Each of three motors in a sealed underwater box is mounted on one of these, which must keep water out and lead heat to it. The motor has a 60 mm square flange with a 19 mm pilot, 2 mm high, and M4 screws 25 mm either way from the shaft. Shafts are 10 or 8 mm; both lip seals are 19 mm outside and 7 mm wide. On the other side is a 3.5 mm plastic wall with a 32.1 mm opening and four holes for M4 screws on a 20.5 mm radius, at 45 degrees to the flange's sides. Water stands beyond it at up to 0.05 MPa. Torque peaks at 5 N m and heat at about 20 W. The pool water is chlorinated or salted. 60,000 a year.

Heat rules out plastic, and 60,000 a year pays for a die, so this is a casting in A380. A 32 mm nose, 5 mm high, centres the holder in the wall and stands 1.5 mm out into the water. A groove in its face adds wetted area.

Water can come in round the nose and through the wall's screw holes. I put an O-ring of 50 x 2.5 mm outside both, in a groove 1.9 mm deep, which squeezes it by 24%. The threads inside the ring are blind. The motor's screws lie outside it, where it is dry.

The body is 62 mm square and 12 mm thick, hollowed from the motor's side to a 4.2 mm deck with bosses and ribs. Both faces are milled, because seals and shaft need true seats. An electrocoat 0.02 mm thick then covers all but the threads. It makes the nose 32.04 mm, which still enters the 32.1 mm opening; powder about 0.08 mm thick would make it 32.16 mm, too wide, so powder goes over the electrocoat only on the nose's end face. The seats are coated too, because those inside the O-ring are wet and bare aluminium would corrode there. To allow for the coat, the lip seal's seat is bored to 19.04 mm and the motor's pilot bore to 19.1 mm, which leaves them 19 and 19.06 mm. The four threads inside the O-ring are wet and bare, and would corrode fastest, against the stainless screws, so these screws are set in sealant.

The part in CadQuery (millimetres):

```python
"""Motor holder."""

import math
import cadquery as cq

HOLDER_W, HOLDER_H, HOLDER_BOLT_R, MOTOR_BOLT = 62, 12, 20.5, 25
NOSE_D, NOSE_H, LIP_SEAL_D, LIP_SEAL_W, MOTOR_PILOT = 32, 5, 19, 7, 19  # the holder's nose stands through the wall, in the water
HOLDER_RING = 50
HOLDER_GROOVE_W = 3.4
HOLDER_GROOVE_DEPTH = 1.9


def slope(degrees):
    return math.tan(math.radians(degrees))


def oblong(w, h, radius=0):
    outline = cq.Sketch().rect(w, h)
    return outline.vertices().fillet(radius) if radius else outline


def prism(w, h, radius, start, end, draft):
    """A block with the outline w by h at start, and the same drawn in by the draft at end."""
    gap = abs(end - start) * slope(draft)
    return (
        cq.Workplane("XY")
        .placeSketch(
            oblong(w, h, radius).moved(cq.Location(cq.Vector(0, 0, start))),
            oblong(w - 2 * gap, h - 2 * gap, radius and radius - gap).moved(cq.Location(cq.Vector(0, 0, end))),
        )
        .loft(ruled=True)
    )


def peg(d, start, end, draft):
    """A boss, d across at start and drawn in toward end, below it."""
    length = start - end
    return cq.Workplane(
        obj=cq.Solid.makeCone(d / 2, d / 2 - length * slope(draft), length, cq.Vector(0, 0, start), cq.Vector(0, 0, -1))
    )


def turned(points):
    """A profile of (radius, z) points, revolved about the shaft."""
    return cq.Workplane("XZ").polyline(points).close().revolve(360, (0, 0, 0), (0, 1, 0))


def placed(body, places):
    """A copy of the body at each of the places."""
    return places.eachpoint(lambda loc: body.val().moved(loc))


def bolt_circle():
    return cq.Workplane("XY").polarArray(HOLDER_BOLT_R, 45, 360, 4)


NOSE_Z, HOLDER_TAP, CAST_DRAFT = HOLDER_H + NOSE_H, 7.7, 3
COAT = 0.02  # electrocoat on all but the threads; the screws inside the O-ring are set in sealant
PILOT_BORE, PILOT_DEPTH, HOLDER_CHAMFER = MOTOR_PILOT + 0.06 + 2 * COAT, 2.2, 0.6
LIP_SEAL_Z = NOSE_Z - LIP_SEAL_W


def holder_casting():
    """The holder as cast."""
    deck = HOLDER_H - 4.2
    casting = prism(HOLDER_W, HOLDER_W, 6, HOLDER_H, 0, 1.5)

    # the hollow below the deck, around the bosses and ribs
    inner, outer = MOTOR_BOLT - 4.5, 1.4 * MOTOR_BOLT
    motor_boss = prism(outer - inner, outer - inner, 4, deck + 1, -1, CAST_DRAFT)
    rib_start, rib_end = 10, HOLDER_W / 2 + 2
    rib = prism(rib_end - rib_start, 3.6, 0, deck + 1, -1, CAST_DRAFT)
    hollow = (
        prism(HOLDER_W - 7, HOLDER_W - 7, 4, deck, -1, -CAST_DRAFT)
        .cut(peg(26, deck + 1, -1, CAST_DRAFT))
        .cut(placed(peg(9.5, deck + 1, -1, CAST_DRAFT), bolt_circle()))
        .cut(placed(motor_boss, cq.Workplane("XY").rarray(inner + outer, inner + outer, 2, 2)))
        .cut(placed(rib, cq.Workplane("XY").polarArray((rib_start + rib_end) / 2, 45, 360, 4)))
    )
    casting = casting.cut(hollow)

    nose = NOSE_D / 2
    rim = [(nose, HOLDER_H), (nose, NOSE_Z - HOLDER_CHAMFER), (nose - HOLDER_CHAMFER, NOSE_Z)]
    casting = casting.union(
        turned([(0, HOLDER_H), *rim, (14, NOSE_Z), (13.8, HOLDER_H + 1), (12.3, HOLDER_H + 1), (12.1, NOSE_Z), (0, NOSE_Z)])
    )  # the groove adds wetted face

    pilot_r, seal_r = PILOT_BORE / 2, LIP_SEAL_D / 2 + COAT  # bored wider by the coat
    bore = [
        (pilot_r, -1),
        (pilot_r, PILOT_DEPTH),
        (6.98, PILOT_DEPTH),
        (6.62, LIP_SEAL_Z),
        (seal_r, LIP_SEAL_Z),
        (seal_r, NOSE_Z - HOLDER_CHAMFER),
        (seal_r + HOLDER_CHAMFER, NOSE_Z),
    ]
    return casting.cut(turned([(0, -1), *bore, (0, NOSE_Z)]))


def make_motor_holder():
    """Stands on a motor's flange, seals against box or lid and leads the motor's heat out through its nose; z runs along the shaft. It fits any way round."""
    ring_r = HOLDER_RING / 2
    groove = (
        cq.Workplane("XY", origin=(0, 0, HOLDER_H - HOLDER_GROOVE_DEPTH))
        .circle(ring_r + HOLDER_GROOVE_W)
        .circle(ring_r)
        .extrude(HOLDER_GROOVE_DEPTH)
    )
    motor_holes = cq.Workplane("XY").rarray(2 * MOTOR_BOLT, 2 * MOTOR_BOLT, 2, 2).circle(2).extrude(HOLDER_H)
    floor = HOLDER_H - HOLDER_TAP
    blind = turned([(0, HOLDER_H), (2, HOLDER_H), (2, floor), (1.65, floor), (1.65, floor - 1.1), (0, floor - 1.7)])
    return holder_casting().cut(groove).cut(motor_holes).cut(placed(blind, bolt_circle()))


result = make_motor_holder()
```
